Between the inner and outer side walls of a small wheeled robot, eight distance pieces hold the walls parallel; that makes 80 a year. Each starts in a seat in the inner wall, 6.45 mm wide and 9.45 mm long with 1.5 mm corner radii, and ends on the flat face of the outer wall, 33.6 mm from the seat's floor. M2.5 screws come in along its axis from both walls, reaching 5.6 mm and 5 mm deep, and on four of the eight a floor plate is held by another M2.5 screw from below, at mid-length and 4.5 mm deep. A wheel hangs from the outer wall, so one end can be pushed sideways with 35 N.

The seat can only stop a piece from turning if the piece has flats, so I start from 6.35 mm square aluminium bar. It drops into the 6.45 mm seat with 0.1 mm of play and needs no milling on its sides.

Each blank is sawn slightly long. Both ends are then faced to 33.6 mm, because this length sets the distance between the walls. The ends are drilled and tapped M2.5, 7 mm deep, so that neither screw bottoms. A cross hole at mid-length, also M2.5, takes the floor's screw. All eight have it, which leaves one part to make and no way to mix them up. The end drillings stop about 9 mm in, well short of it.

The side load bends the bar by 35 x 33.6 = 1,180 N mm. At the tapped end, with a section modulus of 42 mm³, that is 28 MPa, far below the alloy's yield.

The model, in CadQuery:

```python
"""Side spacer."""

import cadquery as cq

SIDES = (-1, 1)
M25 = 2.5
M25_PITCH = 0.45
PLATE_T = 3
INNER_X, OUTER_X = 52, 88  # the inner faces of the two pairs of side plates
BAR = 6.35  # quarter-inch aluminium bar
POCKET_DEEP = 0.6
BAR_THREAD_L = 7
SPACER_L = OUTER_X - INNER_X - PLATE_T + POCKET_DEEP


def tapped_hole(d, pitch, deep):
    """A blind thread down from z = 0, with the drilled room beyond it."""
    core, end = (d - pitch) / 2, deep + 3 * pitch
    return (
        cq.Workplane("XZ")
        .polyline([(0, 0), (0, -end - 0.6 * core), (core, -end), (core, -deep), (d / 2, -deep), (d / 2, 0)])
        .close()
        .revolve(360, (0, 0, 0), (0, 1, 0))
    )


spacer = cq.Workplane("XY").box(SPACER_L, BAR, BAR).faces(">Z").workplane().hole(M25)
for s in SIDES:
    spacer = spacer.cut(
        tapped_hole(M25, M25_PITCH, BAR_THREAD_L)
        .rotate((0, 0, 0), (0, 1, 0), s * 90)
        .translate((s * SPACER_L / 2, 0, 0))
    )

result = spacer
```
